Two unpowered balls steady a small two-wheel robot on dusty classroom floors. Each needs a housing that lets it roll in any direction. The datum is the ball's centre.

- Ball: steel, 12 mm, pushed in by a child with less than 50 N and kept in when the robot is lifted. No grease.
- Mounting: a flat sheet 9.1 mm above the centre, 1.52 mm thick, with two 2.2 x 8 mm tapping screws from above, 15 mm apart.
- One of the two housings also passes through an opening just below its mounting face: 16.6 mm round, with a slot 5.8 mm wide and 20.8 mm long across it along the screw line.
- Load: up to 4.2 N, the whole robot.
- The ball must roll over 2 mm edges before anything else touches.
- The mould opens in one line, without slides.
- 6,000 a year.

Acetal runs dry against steel and springs back, so one moulded piece can be both bearing and snap.

The seat is 0.15 mm larger in radius than the ball. Below the centre, two lips reach in to 5.7 mm radius, so each has to give 0.3 mm as the ball passes. A closed ring would barely give, so two slits part the rim into two jaws with one lip each. I estimate 20 N to push the ball in, to be tested.

The lips are undercuts, and the mould has no slides. Blades from the top face reach down through a window above each lip and form its upper side. Their edges lean 3°, because they shut against the other mould half there. The same windows and slits let dirt fall out.

The cup is 15.4 mm across and ends 2.85 mm above the lowest point of the loaded ball, clear of a 2 mm edge. Two ears hold the screws in 1.75 mm pilot holes, and the top is cored to keep the walls near 1.4 mm.

The model, in CadQuery:

```python
"""Caster cup."""

import math
import cadquery as cq

FLOOR_Z = 16
DRAFT = 1
SLOPE = math.tan(math.radians(DRAFT))
BALL_D, BALL_PLAY, BALL_BARB = 12, 0.15, 0.3
CASTER_LIFT = 0.9                           # the front ball clears the tyres' ground plane, and the nose dips onto it
BALL_Z = BALL_D / 2 + CASTER_LIFT
SEAT_R = BALL_D / 2 + BALL_PLAY
LIP_ROOT, LIP_TIP = (SEAT_R + 0.1, -1), (BALL_D / 2 - BALL_BARB, -2.2)
LIP_ANGLES, SLIT_ANGLES = (45, 225), (135, 315)     # two slits part the rim into two jaws with a lip each: the ball snaps in at about 20 N
CUP_R, CUP_WALL, CUP_TOP, CUP_BOTTOM = 7.7, 1.4, FLOOR_Z - BALL_Z, -3
CUP_BEVEL = (0.6, 1.8)
EAR_Y, EAR_R, EAR_BOTTOM = 7.5, 2.3, -0.5
CASTER_PILOT_D = 1.75
CASTER_PILOT_L = 7.1
CUP_WINDOW_W, CUP_WINDOW_Z = 2.9, 3.5       # width and height of the sill
SHUT_OFF = 3                                # the edges of windows and slits lean this much, as the mould's halves shut on each other there
CUP_LIP_W = 2.1
CUP_WELL_Z = 5.6


def both_sides(*spots):
    """Each (x, y) on the left and on the right of the centre line."""
    return [(x, side * y) for x, y in spots for side in (-1, 1)]


def at_angles(part, angles):
    """Copies of a part, turned about the cup's axis."""
    copies = cq.Workplane("XY")
    for angle in angles:
        copies = copies.add(part.rotate((0, 0, 0), (0, 0, 1), angle))
    return copies


def ear_cones(bottom_r, top_r, height):
    """A cone in each ear, from the top face down."""
    cone = cq.Solid.makeCone(bottom_r, top_r, height)
    return (
        cq.Workplane("XY", origin=(0, 0, CUP_TOP - height))
        .pushPoints(both_sides((0, EAR_Y)))
        .eachpoint(lambda loc: cone.moved(loc), useLocalCoordinates=True)
    )


def cup_body():
    """The cup's outside with its two ears, the ball's seat, and two lips that keep the ball in."""
    foot_r = CUP_R - (CUP_TOP - CUP_BOTTOM - CUP_BEVEL[1]) * SLOPE
    knee = (foot_r, CUP_BOTTOM + CUP_BEVEL[1])
    cup = (
        cq.Workplane("XZ")
        .polyline([(0, CUP_BOTTOM), (foot_r - CUP_BEVEL[0], CUP_BOTTOM), knee, (CUP_R, CUP_TOP), (0, CUP_TOP)])
        .close()
        .revolve()
        .edges("%CIRCLE").edges(">>Z[1]")
        .fillet(3)
    )
    ears = ear_cones(EAR_R - (CUP_TOP - EAR_BOTTOM) * SLOPE, EAR_R, CUP_TOP - EAR_BOTTOM)
    seat = (
        cq.Workplane("XZ")
        .moveTo(SEAT_R, 0)
        .threePointArc((SEAT_R * math.sqrt(0.5), SEAT_R * math.sqrt(0.5)), (0, SEAT_R))
        .lineTo(0, CUP_BOTTOM)
        .lineTo(SEAT_R - CUP_BOTTOM * SLOPE, CUP_BOTTOM)
        .close()
        .revolve()
    )
    lip = (                                                                 # the lips' undersides lead the ball in
        cq.Workplane("XZ")
        .polyline([LIP_ROOT, LIP_TIP, (LIP_TIP[0], LIP_TIP[1] - 0.2), (SEAT_R, CUP_BOTTOM), (SEAT_R + 0.3, CUP_BOTTOM),
                   (SEAT_R + 0.3, LIP_ROOT[1])])
        .close()
        .extrude(CUP_LIP_W / 2, both=True)
    )
    return cup.union(ears).cut(seat).union(at_angles(lip, LIP_ANGLES))


def cup_windows():
    """A window from the top face down to each lip, and two slits that run on through the rim; dirt falls out through them."""
    inner, outer = SEAT_R - 2.3, CUP_R + 2
    lean = math.tan(math.radians(SHUT_OFF))
    top_w = CUP_WINDOW_W + 2 * (CUP_TOP - CUP_WINDOW_Z) * lean
    height = CUP_TOP - CUP_BOTTOM
    slit = (
        cq.Workplane("XY", origin=((inner + outer) / 2, 0, CUP_BOTTOM))
        .rect(outer - inner - 2 * height * lean, top_w - 2 * height * lean)
        .workplane(offset=height)
        .rect(outer - inner, top_w)
        .loft()
    )
    sill = (                                                                # the windows end at their sills and on the lips
        cq.Workplane("XZ")
        .polyline([(outer, CUP_WINDOW_Z), (LIP_ROOT[0] + 0.1, CUP_WINDOW_Z), LIP_ROOT, LIP_TIP, (inner, LIP_TIP[1]),
                   (inner, CUP_BOTTOM), (outer, CUP_BOTTOM)])
        .close()
        .extrude(top_w / 2, both=True)
    )
    return at_angles(slit.cut(sill), LIP_ANGLES).add(at_angles(slit, SLIT_ANGLES))


def cup_well():
    """The cup is cored from above, round the screw bosses"""
    well_r, dome_top = CUP_R - CUP_WALL, SEAT_R + CUP_WALL
    return (
        cq.Workplane("XZ")
        .polyline([(0, dome_top), (2.5, dome_top), (well_r - 1.3, CUP_WELL_Z), (well_r - 0.1, CUP_WELL_Z), (well_r, CUP_TOP), (0, CUP_TOP)])
        .close()
        .revolve()
        .cut(ear_cones(EAR_R + CUP_TOP * SLOPE, EAR_R, CUP_TOP))
        .union(ear_cones(CASTER_PILOT_D / 2 - 0.07, CASTER_PILOT_D / 2, CASTER_PILOT_L))
    )


body, well, windows = cup_body(), cup_well(), cup_windows()

result = body.cut(well).cut(windows)
```
